This is the cheek-side half of a headset's housing. The datum is the seam plane, x toward the boom, y toward the cable. The other half has the same oval rim, x −13 to 14.5 and 13.3 mm wide, and 1.4 mm pins, 1.5 mm long, at (2.3, 4.2), (−9.7, 3.3) and (−4, −4.8).

In the seam lie:
- a 1.4 mm wire, rising at 41° to (−5.8, −0.4), then turning 90° toward the boom at 3 mm radius into a 4.5 mm leg;
- on the x axis, a ferrule, 3.4 mm round from x = 3.5 and 4 mm hexagonal from 6 to 10, then a boom, 2.4 mm thick to 11.5 and 2.8 mm beyond;
- a cable relief with a 3.3 mm waist, its flange bearing at (−4.2, 4.5), leaning 9° backward.

A cheek plate sits 5 mm below the seam, with 2.2 mm holes at (1.9, 0.4) and (−7.1, −0.4). The boom brings 0.115 N m, the cable 20 N. Yearly need: 50,000.

Everything lies in the seam, so this half needs only half-round seats that open upward. It is moulded in ABS without slides, with a 1.1 mm wall and ribs drafted 1°.

A 1 mm rib follows the wire's whole L, and two cradles hold it sideways; the channel is 1.6 mm wide, to leave room for epoxy. The ferrule's hexagon has a pocket with only 0.1 mm of play, closed at both ends, so the boom can neither turn nor slide. The relief's hole is 3.1 mm, which squeezes the waist by 0.2 mm, and its 2.2 mm wall takes the flange's pull.

The pin sockets are six-sided, 1.32 mm across flats. The round pins crush the flats and hold the seam shut while cement sets. Outside, the oval is cut flat 5 mm below the seam, which gives a land of about 14 x 7.5 mm for the cheek plate, with two 2 mm studs to place it.

The model, in FreeCAD:

```python
"""Inner shell. The outer shell's pins crush the flats of its six-sided sockets, which hold the seam true and shut while the cement sets."""

import math
import FreeCAD as App
import Part
from FreeCAD import Vector

WIRE_D = 1.4
TAIL = 21  # runs into the housing
ANCHOR_R = 3
ANCHOR_LEG = 4.5
BODY = [(-13, 0), (-13, 8.8), (1, 8.2), (13, 2.3)]  # x and radius of its curve's poles
BODY_INWARD = [(1, 0), (0.9, -1.1), (-0.1, -1.1), (-0.4, -0.9)]  # how the poles move for an even wall
BODY_SINK = 0.5  # each shell is round about an axis this far behind the seam
COLLAR_D, COLLAR_FROM, COLLAR_END = 5, 8, 14.5
FLAT_Z = 5  # the land that carries the cheek plate
WALL, RIB, DRAFT = 1.1, 1, 1
GLUE = 0.2  # play of glued seats, on the diameter
ANCHOR_AT, ANCHOR_SLOPE, CRADLE_W = (-5.8, -0.4), 41, 3.4
BOOM_RIB, ROOM_END, RIB_L, RIB_H = 5.5, 7.2, 14, 7
PINS = [(2.3, 4.2), (-9.7, 3.3), (-4, -4.8)]
PIN_SOCKET = 1.32
PIN_L = 1.5
BOSS_D = 3.2
OUTLET_AT, OUTLET_LEAN = (-4.5, 6.7), 9
OUTLET_WALL, OUTLET_W = 2.2, 5.6
PLATE_AT = (-2.5, -1)
PLATE_LEAN = 5
STUD_D, STUD_L, STUD_PITCH, STUD_Y = 2, 1, 9, 1
FLANGE_T = 1.2
WAIST_D = 3.3
SQUEEZE = 0.2
BOOM_D = 2.8
GOOSENECK_D = 2.4
BOOM_X = 4.5
BOOM_ROOT = 11
BARE_ROOT = 7
FERRULE_D, FERRULE_AF, FERRULE_L, HEXAGON_L = 3.4, 4, 6.5, 4
FERRULE_FLOOR = 1

SPREAD = RIB_H * math.tan(math.radians(DRAFT))  # what the draft adds to each side of a rib
HEX_CORNERS = 1 / math.cos(math.pi / 6)  # width over corners for a width over flats of 1

X, Y, Z = Vector(1, 0, 0), Vector(0, 1, 0), Vector(0, 0, 1)

# x is the band's heading where its bend begins
WIRE_IN = App.Placement(Vector(*ANCHOR_AT, 0), App.Rotation(Z, ANCHOR_SLOPE))
OUTLET = App.Placement(Vector(*OUTLET_AT, 0), App.Rotation(Z, OUTLET_LEAN)) * App.Placement(
    Vector(0, -OUTLET_WALL, 0), App.Rotation()
)
PLATE = App.Placement(Vector(*PLATE_AT, -FLAT_Z), App.Rotation(Z, PLATE_LEAN)) * App.Placement(
    Vector(0, 0, 0), App.Rotation(X, 180)
)
STUDS = [(side * STUD_PITCH / 2, -STUD_Y) for side in (-1, 1)]


def slab(depth):
    """The space from the seam down to a depth."""
    return Part.makeBox(60, 60, depth, Vector(-30, -30, -depth))


def hexagon(corners, centre, x_dir, y_dir):
    """A six-sided face of a width over corners, with a corner on x_dir."""
    points = []
    for i in range(6):
        angle = i * math.pi / 3
        points.append(
            centre
            + x_dir * (corners / 2 * math.cos(angle))
            + y_dir * (corners / 2 * math.sin(angle))
        )
    return Part.Face(Part.makePolygon(points + points[:1]))


def housing_body(inset=0):
    """Half of the oval pod, or of the room that lies inset within it."""
    poles = [
        Vector(x + inset * dx, r + inset * dr, BODY_SINK)
        for (x, r), (dx, dr) in zip(BODY, BODY_INWARD)
    ]
    curve = Part.BezierCurve()
    curve.setPoles(poles)
    rest = Part.makePolygon([poles[-1], Vector(poles[-1].x, 0, BODY_SINK), poles[0]])
    profile = Part.Face(Part.Wire([curve.toShape()] + rest.Edges))
    pod = profile.revolve(Vector(0, 0, BODY_SINK), Vector(-1, 0, 0), 180)
    return pod.common(slab(FLAT_Z - inset))


def housing_outside():
    collar = Part.makeCylinder(COLLAR_D / 2, COLLAR_END - COLLAR_FROM, Vector(COLLAR_FROM, 0, 0), X)
    rim = [edge for edge in collar.Edges if edge.BoundBox.XMin > COLLAR_END - 0.1]
    collar = collar.makeFillet(0.4, rim).common(slab(FLAT_Z))
    return collar.fuse(housing_body())


def anchor(beyond):
    """The band's way through the housing, running on beyond its end."""
    half = ANCHOR_R * math.sqrt(0.5)
    start, bend, middle, turn, end = [
        WIRE_IN.multVec(Vector(x, y, 0))
        for x, y in [
            (-TAIL / 2, 0),
            (0, 0),
            (half, half - ANCHOR_R),
            (ANCHOR_R, -ANCHOR_R),
            (ANCHOR_R, -ANCHOR_R - ANCHOR_LEG - beyond),
        ]
    ]
    return Part.Wire([
        Part.LineSegment(start, bend).toShape(),
        Part.Arc(bend, middle, turn).toShape(),
        Part.LineSegment(turn, end).toShape(),
    ])


def ferrule_outside(play=0):
    start = BOOM_X - FERRULE_FLOOR
    nut = hexagon(
        (FERRULE_AF + play) * HEX_CORNERS,
        Vector(start + FERRULE_L - HEXAGON_L - play / 2, 0, 0),
        Y,
        Z,
    ).extrude(Vector(HEXAGON_L + play, 0, 0))
    return Part.makeCylinder((FERRULE_D + play) / 2, FERRULE_L, Vector(start, 0, 0), X).fuse(nut)


def seats():
    """The channels for band, boom and relief, half in each shell."""
    start = WIRE_IN.multVec(Vector(-TAIL / 2, 0, 0))
    section = Part.Wire([Part.makeCircle((WIRE_D + GLUE) / 2, start, WIRE_IN.Rotation.multVec(X))])
    band = anchor(0.3).makePipeShell([section], True, False)
    gooseneck = Part.makeCylinder((GOOSENECK_D + GLUE) / 2, BARE_ROOT, Vector(BOOM_X, 0, 0), X)
    boom = Part.makeCylinder(
        (BOOM_D + GLUE) / 2,
        BOOM_ROOT - BARE_ROOT + 0.5,
        Vector(BOOM_X + BARE_ROOT - 0.5, 0, 0),
        X,
    )
    relief = Part.makeCylinder(
        (WAIST_D - SQUEEZE) / 2,
        OUTLET_WALL + 2 * FLANGE_T,
        OUTLET.multVec(Vector(0, -FLANGE_T / 2, 0)),
        OUTLET.Rotation.multVec(Y),
    )
    return band.fuse(ferrule_outside(GLUE / 2)).fuse(gooseneck).fuse(boom).fuse(relief)


def rib(frame, x, y, length, width):
    """A straight rib, drafted so that it widens away from the seam."""
    sections = []
    for z, spread in [(0, 0), (-RIB_H, SPREAD)]:
        dx, dy = length / 2 + spread, width / 2 + spread
        corners = [(-dx, -dy), (dx, -dy), (dx, dy), (-dx, dy), (-dx, -dy)]
        sections.append(
            Part.makePolygon([frame.multVec(Vector(x + cx, y + cy, z)) for cx, cy in corners])
        )
    return Part.makeLoft(sections, True, True)


def shell():
    """The wall, a rib that beds the band's whole L, and seats for ferrule and relief."""
    section = Part.makePolygon([
        WIRE_IN.multVec(Vector(-TAIL / 2, y, z))
        for y, z in [
            (-RIB / 2, 0),
            (RIB / 2, 0),
            (RIB / 2 + SPREAD, -RIB_H),
            (-RIB / 2 - SPREAD, -RIB_H),
            (-RIB / 2, 0),
        ]
    ])
    band_rib = anchor(2 * WALL).makePipeShell([section], True, False)
    seam = App.Placement()
    room = (
        housing_body(WALL)
        .cut(band_rib)
        .cut(rib(WIRE_IN, -RIB, 0, RIB, CRADLE_W))
        .cut(rib(WIRE_IN, ANCHOR_R, -ANCHOR_R - ANCHOR_LEG / 2, CRADLE_W, RIB))
        .cut(rib(seam, BOOM_RIB, 0, RIB, RIB_L))
        .cut(rib(seam, (ROOM_END + COLLAR_END) / 2, 0, COLLAR_END - ROOM_END, RIB_L))
        .cut(rib(OUTLET, 0, OUTLET_W / 2, OUTLET_W, OUTLET_W))
    )
    for x, y in PINS:
        boss = Part.makeCone(BOSS_D / 2, BOSS_D / 2 + SPREAD, RIB_H, Vector(x, y, 0), -Z)
        room = room.cut(boss)
    return housing_outside().cut(room).cut(seats())


sockets = [
    hexagon(PIN_SOCKET * HEX_CORNERS, Vector(x, y, 0), X, Y).extrude(Vector(0, 0, -(PIN_L + 0.3)))
    for x, y in PINS
]
studs = [
    Part.makeCylinder(STUD_D / 2, STUD_L, PLATE.multVec(Vector(x, y, 0)), -Z)
    for x, y in STUDS
]

result = shell().cut(sockets).fuse(studs).removeSplitter()
Part.show(result)
```
